- Handle for spinning the hand knob of a high vacuum gate valve through 6.4 turns, several times a day.
- Mates with the knob: aluminium, 14.5 mm thick, with an M6 thread right through it, parallel to the turning axis and 24 mm from it. A fixed housing lies 1 mm behind the knob.
- Load: 2.5 N·m at the knob in normal use. Somebody will twist it to 5 N·m against the end stop. Assume that the hand pushes at the middle of the grip.
- Its free end may stand at most 80 mm from the knob's front face.
- Used with bare hands in room air. The valve is baked at 150 °C with the handle on.
- 400 a year.

At 5 N·m the hand pushes with 5 / 0.024 = 208 N. On a 38 mm rod, long enough for two fingers, that acts 19 mm from the knob and makes 4.0 N·m.

The M6 stud can't take this by bending: its 4.6 mm thread relief would see 4,000 / 9.6 = 417 MPa, and soft 304 yields at about 210. So the 9.5 mm shoulder has to stay clamped to the knob. About 2.4 kN of tightening does that, and pulls the relief with 2,400 / 16.6 = 145 MPa. The 2 mm relief also lets the shoulder seat flat.

Fingers can't tighten the rod that far. 2.4 kN on an M6 thread takes about 0.2 × 6 × 2.4 = 2.9 N·m, far more than they can put on a smooth 9.5 mm rod. A collet can: with the same grip on a plain shank it drives a 9.5 mm drill through steel at 0.2 mm a turn, which takes about 2,000 × 0.2 × 9.5² / 8,000 = 4.5 N·m. So the rod must be screwed in with a 9.5 mm collet on a torque wrench set to 3 N·m, not by hand.

The stud is 11 mm long. It has 9 mm of thread, 1.5 diameters in aluminium, and ends 3.5 mm short of the knob's back, so it can't rub on the housing.

I turn it from 304 bright bar, which stands the bake and bare hands without plating. Both ends are chamfered 0.8 mm, for the palm and for starting the thread.

CAD program (CadQuery, mm):

```python
"""Crank rod."""

import cadquery as cq

FLANGE_EDGE = 0.8
SCREW_D = 6
ROD_D = 9.5
ROD_L, ROD_STUD_L = 38, 11

rod = (
    cq.Workplane("XY")
    .circle(ROD_D / 2)
    .extrude(ROD_L)
    .faces(">Z")
    .chamfer(FLANGE_EDGE)
)

# thread relief
relief = cq.Workplane("XY").circle((SCREW_D - 1.4) / 2).extrude(-2)

stud = (
    cq.Workplane("XY", origin=(0, 0, -ROD_STUD_L))
    .circle(SCREW_D / 2)
    .extrude(ROD_STUD_L - 2)
    .faces("<Z")
    .chamfer(FLANGE_EDGE)
)

result = rod.union(relief).union(stud)
```
